In a small track drive, this wheel takes the motion from a worm and passes it to three planet gears. It spins on a fixed 2.5 mm pin at 180 rpm and carries 0.067 N m, 0.18 N m at peak. The worm is brass, single start, right hand, module 0.5, 6 mm pitch diameter, with its axis 13 mm from the pin. Counting along the pin from the worm's axis, a fixed boss ends at -2.7 mm, a spacer ring with a 7.4 mm bore lies from 3.8 to 4.8, the planets from 5.3 to 9.9, and the carrier's face is at 10. The planets have 15 teeth of module 0.5 on a 6.75 mm orbit. The room round the wheel is 22.6 mm across. The ratio at the worm is 40. It runs greased, and 100,000 are made a year.

The 13 mm centre distance and the ratio of 40 fix a 20 mm pitch diameter. The planets' orbit fixes a 12-tooth sun. I make both in one acetal piece, so no joint has to carry the torque between them.

The blank is moulded with its sun. The 40 helical teeth, at the worm's lead angle of 4.8°, are then hobbed true to the bore. The rim is 5 mm wide, and recesses of 1.5 mm in both faces leave a 2 mm web, which keeps the moulding even.

At peak the worm's tooth pushes with 0.18/0.01 = 18 N. The sun passes 59 N, about 20 N to each planet if they share equally. Under its tooth roots the sun keeps 1 mm of wall round the 2.65 mm bore. A short 8.3 mm hub stops 0.2 mm short of the spacer, and the rear face as far from the boss.

The model, in CadQuery:

```python
"""Worm wheel. Right-hand helical teeth at the worm's lead angle, with the sun gear on its hub. Not cut, it is the moulded blank.

z runs along the pin toward the carrier; the worm's axis lies at z = SPLIT_Z = -24.5, so the brief's places count from there.
"""

from math import acos, atan, cos, degrees, pi, radians, sin, tan
import cadquery as cq

WALL = 2
FINE_DRAFT = 0.6
AXLE_D = 2.5
AXLE_BORE = AXLE_D + 0.15
CHAMBER = 9.8
CASE_SIDE = CHAMBER + WALL
MODULE, PRESSURE_ANGLE, BACKLASH = 0.5, 20, 0.06
SUN_TEETH = 12
WORM_WHEEL_TEETH = 40
CARRIER_T = 2.4
CARRIER_Z = -CASE_SIDE - 0.3 - CARRIER_T
RING_Z = -19.7
SPACER_T = 1
SPLIT_Z = -24.5
WORM_WHEEL_W = 5
WORM_D = 6
LEAD_ANGLE = degrees(atan(MODULE / WORM_D))


def polar(radius, angle):
    return radius * cos(radians(angle)), radius * sin(radians(angle))


def lean(height, draft=FINE_DRAFT):
    return abs(height) * tan(radians(draft))


def turned(profile):
    """Revolves a profile of (radius, height) about the z axis."""
    return cq.Workplane("XZ").polyline(profile).close().revolve(360, (0, 0, 0), (0, 1, 0))


def post(diameter, root, tip):
    """Round post that has the diameter at its tip."""
    return turned([(0, root), (diameter / 2 + lean(tip - root), root), (diameter / 2, tip), (0, tip)])


def gear_outline(workplane, teeth, addendum=0.9, dedendum=1.25, backlash=BACKLASH):
    """Involute teeth, one of them centred on +x."""
    pitch = MODULE * teeth / 2
    base, tip, root = pitch * cos(radians(PRESSURE_ANGLE)), pitch + addendum * MODULE, pitch - dedendum * MODULE
    start = max(base, root)
    middle = (start + tip) / 2

    def involute(radius):
        angle = acos(min(base / radius, 1))
        return tan(angle) - angle

    def flank(radius, tooth, side):
        half = (pi * MODULE / 2 - backlash) / (2 * pitch) + involute(pitch) - involute(radius)
        return polar(radius, 360 * tooth / teeth + side * degrees(half))

    outline = workplane.moveTo(*flank(root, 0, -1))
    for tooth in range(teeth):
        if start > root:
            outline = outline.lineTo(*flank(start, tooth, -1))
        outline = (
            outline.threePointArc(flank(middle, tooth, -1), flank(tip, tooth, -1))
            .lineTo(*flank(tip, tooth, 1))
            .threePointArc(flank(middle, tooth, 1), flank(start, tooth, 1))
        )
        if start > root:
            outline = outline.lineTo(*flank(root, tooth, 1))
        if tooth < teeth - 1:
            outline = outline.lineTo(*flank(root, tooth + 1, -1))
    return outline.close()


cut = True

low, high, shoulder = SPLIT_Z - WORM_WHEEL_W / 2, SPLIT_Z + WORM_WHEEL_W / 2, RING_Z - SPACER_T - 0.2
twist = degrees(WORM_WHEEL_W * tan(radians(LEAD_ANGLE)) / (MODULE * WORM_WHEEL_TEETH / 2))

if cut:
    start_plane = cq.Workplane("XY", origin=(0, 0, low)).transformed(rotate=(0, 0, -twist / 2))
    wheel = gear_outline(start_plane, WORM_WHEEL_TEETH, 1).twistExtrude(WORM_WHEEL_W, twist)
else:
    wheel = post(MODULE * (WORM_WHEEL_TEETH + 2) - 0.05, high, low)

for face, web, hub in ((low, SPLIT_Z - 1, 3.2), (high, SPLIT_Z + 1, 4.2)):
    wheel = wheel.cut(turned([(hub, face), (7.8, face), (7.7, web), (hub + 0.1, web)]))

wheel = wheel.union(post(8.3, high, shoulder))
sun = gear_outline(cq.Workplane("XY", origin=(0, 0, shoulder)), SUN_TEETH).extrude(CARRIER_Z - 0.2 - shoulder)
wheel = wheel.union(sun)

bore, lead = AXLE_BORE / 2, 0.3
wheel = wheel.cut(turned([(0, low), (bore + lead, low), (bore, low + lead), (bore, CARRIER_Z), (0, CARRIER_Z)]))

result = wheel
```
